The rear right arm of our folding drone swings on a leaning hinge. Design the piece that holds the hinge to the body and gives the arm its detent; 20,000 a year.

Datum: where the axis meets the hub's top; x right, y to the nose, z up. The axis leans 10° from upright, toward 27.5° right of the nose. Two level posts end at z 5.1, at (-5, 7.2) and (-1.8, -6.6), for 1.7 x 5 mm screws. Between posts and hub lies the body's floor, 0.35 to 2.75 mm along the axis, with a hole 6.8 mm wide, 7.3 mm along the lean.

The hub's bore is 6.8 mm. A 2.5 mm pin must sit tight; its clip rests 6.9 mm up the axis. A sprung cam, 6.5 mm across, pushes up with 36 to 60 N; its two 1 mm lobes have ramps of 1.35 mm in 48.5°. They stop 58.5° either side of a line 36.5° ahead of the open arm. Side load is about 150 N.

The hinge leans but the posts are level, and that decides the shape. A 6.6 mm boss follows the axis down through the body's floor and 1.4 mm into the hub. Two level ears, 1.4 mm thick, branch off near its top to the posts.

It is moulded in PA6-GF30, and the tool opens along the hinge axis. The ears' flanks and screw holes therefore get 11° of draft: 10° is used up by the lean, and 1° is left to release them.

Thin ears alone would be limp, so each has a 2.6 mm wide rib underneath that ends short of the post. The side load presses on 6.6 x 1.4 mm of boss, about 16 MPa.

The boss ends in two hills 1.35 mm high, on the line midway through the fold. Their ramps match the cam's, so the arm is drawn to either stop. The bore is 2.47 mm, a light press on the pin.

The clip lies flat on the boss's leaning end, 6.9 mm up the axis. Left level, the front ear's top would stand up to 0.1 mm above that end, under the clip's rim. The ears are therefore trimmed flush with it, square to the axis, across 6.8 mm, just past the boss's edge.

The part in CadQuery (millimetres):

```python
"""Rear right retainer. The origin is the brief's datum, but z runs up the hinge axis and x along the open arm. Pivots and ears are given in the aircraft's own upright frame."""

import math
import cadquery as cq

CLEAR_D = 2.1
REAR_PIVOT = (27, -36.4, 22.8)
REAR_ANGLE = 27.5
REAR_FOLD = 117
REAR_SLANT = 10  # the rear arms swing forward and under
NOSE_ANGLE = 22
JOURNAL_D, JOURNAL_Z = 6.6, -1.4
LOBE_H, LOBE_TOP, LOBE_BASE = 1.35, 7, 55.5  # height and half angles of the retainers' lobes
PIN_BORE_D = 2.6
PIN_SEAT_D = 2.47
LEAD_IN = 0.3
EAR_D = 4.4
REAR_EARS, REAR_EAR_Z, REAR_EAR_T, REAR_CLIP_Z = [(22, -29.2), (25.2, -43)], 27.9, 1.4, 6.9
BEAM_DRAFT = 11


def tan(degrees):
    return math.tan(math.radians(degrees))


def polar(r, degrees):
    return r * math.cos(math.radians(degrees)), r * math.sin(math.radians(degrees))


def cone(at, d, z0, z1, draft, on=cq.Plane.XY()):
    """A round boss or hole of diameter d at z0, narrowing toward z1 by the draft."""
    h = abs(z1 - z0)
    return cq.Solid.makeCone(
        d / 2, d / 2 - h * tan(draft), h, on.toWorldCoords((*at, z0)), on.zDir * math.copysign(1, z1 - z0)
    )


def cylinder(d, z0, z1):
    return cq.Workplane("XY", origin=(0, 0, z0)).circle(d / 2).extrude(z1 - z0)


def lobe(z, way, turn=0):
    """A cam lobe with helical ramps, standing on z."""
    sections = []
    for k in range(5):
        half = LOBE_BASE + (LOBE_TOP - LOBE_BASE) * k / 4
        corners = [(1, -half), (5, -half), (5, 0), (5, half), (1, half)]
        points = [cq.Vector(*polar(r, a), z + way * LOBE_H * k / 4) for r, a in corners]
        sections.append(cq.Wire.makePolygon(points, close=True))
    return cq.Workplane(obj=cq.Solid.makeLoft(sections)).rotate((0, 0, 0), (0, 0, 1), turn)


def journal(top, turn):
    """The retainer's boss: the hub turns on it, and its end carries the fixed lobes."""
    return (
        cylinder(JOURNAL_D + 4, JOURNAL_Z, top)
        .union(lobe(JOURNAL_Z, -1, turn))
        .union(lobe(JOURNAL_Z, -1, turn + 180))
        .intersect(cone((0, 0), JOURNAL_D + 2 * top * tan(0.5), top, JOURNAL_Z - LOBE_H - 1, 0.5))
    )


def strap(a, b, w, z0, z1, on):
    """A round-ended strip from a to b, of width w at z0 and narrowing toward z1 by the draft."""
    along, middle = b - a, (a + b) * 0.5
    angle = math.degrees(math.atan2(along.y, along.x))
    narrow = w - 2 * abs(z1 - z0) * tan(BEAM_DRAFT)
    return (
        cq.Workplane(on)
        .workplane(offset=z0)
        .center(middle.x, middle.y)
        .slot2D(along.Length + w, w, angle)
        .workplane(offset=z1 - z0)
        .slot2D(along.Length + narrow, narrow, angle)
        .loft(ruled=True)
    )


hub = (
    cq.Location(cq.Vector(*REAR_PIVOT))
    * cq.Location(cq.Vector(0, 0, 0), cq.Vector(0, 0, 1), -REAR_ANGLE)
    * cq.Location(cq.Vector(0, 0, 0), cq.Vector(1, 0, 0), -REAR_SLANT)
)

# the level plane under the ears, in the frame of the hub
level = cq.Plane(hub.inverse * cq.Location(cq.Vector(0, 0, REAR_EAR_Z)))
centre = cq.Vector(*(hub * cq.Location(cq.Vector(0, 0, REAR_CLIP_Z - 1))).toTuple()[0][:2])

retainer = journal(REAR_CLIP_Z, REAR_FOLD / 2 - NOSE_ANGLE)
for ear in REAR_EARS:
    at = cq.Vector(*ear)
    retainer = retainer.union(strap(centre, at, EAR_D - 0.2, REAR_EAR_T, 0, level))
for ear in REAR_EARS:  # a rib under each strap, as far as the screw's boss
    at = cq.Vector(*ear)
    end = at + (centre - at).normalized() * 3.6
    retainer = retainer.union(strap(centre, end, 2.6, 0.1, -1.2, level))

# the bore, with a lead-in from below
retainer = (
    retainer.cut(cylinder(PIN_SEAT_D, -5, 10))
    .cut(cylinder(PIN_BORE_D, -5, JOURNAL_Z))
    .cut(cone((0, 0), PIN_BORE_D, JOURNAL_Z, JOURNAL_Z + LEAD_IN, 15))
)
for ear in REAR_EARS:
    retainer = retainer.cut(cone(ear, CLEAR_D - 0.2, REAR_EAR_T + 0.1, -0.1, -BEAM_DRAFT, level))

# trims the level ears flush with the boss's end, so that the clip lies flat
retainer = retainer.cut(cone((0, 0), JOURNAL_D + 0.2, REAR_CLIP_Z, REAR_CLIP_Z + 1, -BEAM_DRAFT))

result = retainer
```
